We need a cover for the driver electronics on the back of a robot joint. It goes on last, straight along the axis, over sockets already soldered to the board. Measure from the rear plate's face.

The plate offers four posts, 2.1 mm high, whose outer ends lie on 53.94 mm diameter at ±27° and 180 ±27°, and four M2 threads on a 52 mm circle from 45°. Two power sockets stand at 0° and 180°: 13.6 mm wide, from 3.3 to 8.5 mm high, mouths 26.2 mm from the axis. A serial socket at 270° is 7 mm wide, from 3.3 to 7.55 mm high, its mouth at 25 mm; status lamps beside it must be visible. Wire loops reach 8.2 mm. Plugs are pushed in by hand, indoors. Stay within 60 mm diameter, clear of the robot's bolting ring, and 12 mm height.

Sockets that face outward but must be passed from above decide this shape. The cap is 6061-T6, 57 mm across and 10 mm high, turned outside, hollowed on the mill and anodised. Its 54 mm bore centres on the posts, and 9 mm of depth clears the 8.5 mm sockets.

Flats 26.9 mm from the axis bring the power sockets' mouths to 0.7 mm behind the surface, so plugs can reach them. The windows are 14.4 mm wide, 0.4 mm clear on each side. Below them the round foot stays closed outside, but is relieved inside to 26.6 mm from the axis; without that the foot would land on the sockets.

A third flat has a 12 × 5 mm window, wide enough for the lamps to shine out beside the serial plug. Four inner bosses take long M2 screws, whose heads sink into rim pockets 1.6 mm deep. Window corners are round, for an end mill.

CAD program (build123d, mm):

```python
"""Driver cap."""

import math
from collections import namedtuple
from build123d import *

EDGE = 0.2
CLEARANCE = {2: 2.2, 2.5: 2.7, 3: 3.4}
CASE_D = 76
BODY_L = 52.5
CAP_H = 10
Holes = namedtuple("Holes", "circle count start d")
CAP_SCREWS = Holes(52, 4, 45, 2)
POCKET_DEPTH, POCKET_BLEND = 1.6, 1.4
CAP_POCKET_W = 4.1
CAP_D, CAP_FOOT_H, SOCKET_FLAT, SERIAL_FLAT = 57, 1.8, 26.9, 27.5
CAP_BORE, CAP_TOP_T, FLAT_WALL, CAP_BOSS_D, CAP_BLEND = 54, 1, 1.2, 5.8, 2.1
WINDOW_W, WINDOW_CORNER = 14.4, 1.05
SERIAL_WINDOW_W, SERIAL_WINDOW_H = 12, 5  # the lamps shine out beside the plug
POST_H = 2.1
BOARD_T = 1.2
BOARD_Z = BODY_L + POST_H
BOARD_TOP_Z = BOARD_Z + BOARD_T
SOCKET_W = 13.6
SOCKET_FACE = 26.2
SERIAL_SIZE = (7, 4.1, 4.25)
BASE = (Align.CENTER, Align.CENTER, Align.MIN)


def polar(radius, angle):
    return radius * math.cos(math.radians(angle)), radius * math.sin(math.radians(angle))


def around(holes):
    return PolarLocations(holes.circle / 2, holes.count, holes.start)


def level(z):
    return Plane.XY.offset(z)


def lobed(d, lobes, lobe_d, blend, way=1):
    """A disc with round lobes (way 1) or round bites (way -1), blended into its rim."""
    rim, centre, reach = d / 2, lobes.circle / 2, d / 2 + way * blend
    spread = math.degrees(math.acos((reach ** 2 + centre ** 2 - (lobe_d / 2 + blend) ** 2) / (2 * reach * centre)))
    with BuildSketch() as outline:
        with BuildLine():
            for k in range(lobes.count):
                angle, step = lobes.start + k * 360 / lobes.count, 360 / lobes.count
                middle, joints = Vector(polar(centre, angle)), []
                for side in (-1, 1):
                    pivot, foot = Vector(polar(reach, angle + side * spread)), Vector(polar(rim, angle + side * spread))
                    joints.append(middle + (pivot - middle).normalized() * lobe_d / 2)
                    ThreePointArc(foot, pivot + ((foot + joints[-1]) / 2 - pivot).normalized() * blend, joints[-1])
                ThreePointArc(joints[0], polar(centre + way * lobe_d / 2, angle), joints[1])
                ThreePointArc(*[polar(rim, angle + turn) for turn in (spread, step / 2, step - spread)])
        make_face()
    return outline.sketch


def pocketed(d, screws, width):
    """A disc less its screw pockets, which open to the rim with rounded mouths."""
    return lobed(d, screws, width, POCKET_BLEND, -1)


def within_flats(inset):
    with BuildSketch() as field:
        with Locations((0, inset - SERIAL_FLAT)):
            Rectangle(2 * (SOCKET_FLAT - inset), CASE_D, align=(Align.CENTER, Align.MIN))
    return field.sketch


def cap_room(inset=0):
    """The cap's hollow, between its flats and screw bosses."""
    flats = within_flats(FLAT_WALL + inset)
    bore = lobed(CAP_BORE - 2 * inset, CAP_SCREWS, CAP_BOSS_D + 2 * inset, CAP_BLEND - inset, -1)
    with BuildSketch() as room:
        add(bore)
        add(flats, mode=Mode.INTERSECT)
    return room.sketch


def socket_lane():
    """The cap's foot is relieved so that it slips over both sockets."""
    with BuildSketch() as lane:
        RectangleRounded(2 * SOCKET_FACE + WINDOW_W - SOCKET_W, WINDOW_W, WINDOW_CORNER)
    return lane.sketch


CAP_DEPTH = CAP_H - CAP_TOP_T
SERIAL_WINDOW_AT = BOARD_TOP_Z - BODY_L + SERIAL_SIZE[2] / 2

with BuildPart() as cap:
    Cylinder(CAP_D / 2, CAP_H - POCKET_DEPTH, align=BASE)
    extrude(level(CAP_H) * pocketed(CAP_D, CAP_SCREWS, CAP_POCKET_W), -POCKET_DEPTH)
    extrude(within_flats(0), CAP_H, mode=Mode.INTERSECT)
    chamfer(cap.edges().group_by(Axis.Z)[-1], EDGE)
    Cylinder(CAP_D / 2, CAP_FOOT_H, align=BASE)
    extrude(cap_room(), CAP_DEPTH, mode=Mode.SUBTRACT)
    extrude(socket_lane(), CAP_FOOT_H + 2 * WINDOW_CORNER, mode=Mode.SUBTRACT)
    with BuildSketch(Plane.YZ), Locations((0, (CAP_FOOT_H + CAP_DEPTH) / 2)):
        RectangleRounded(WINDOW_W, CAP_DEPTH - CAP_FOOT_H, WINDOW_CORNER)
    extrude(amount=CAP_D / 2, both=True, mode=Mode.SUBTRACT)
    with BuildSketch(Plane.XZ), Locations((0, SERIAL_WINDOW_AT)):
        RectangleRounded(SERIAL_WINDOW_W, SERIAL_WINDOW_H, WINDOW_CORNER)
    extrude(amount=CAP_D / 2, mode=Mode.SUBTRACT)
    with around(CAP_SCREWS):
        Hole(CLEARANCE[CAP_SCREWS.d] / 2)

result = cap.part
```
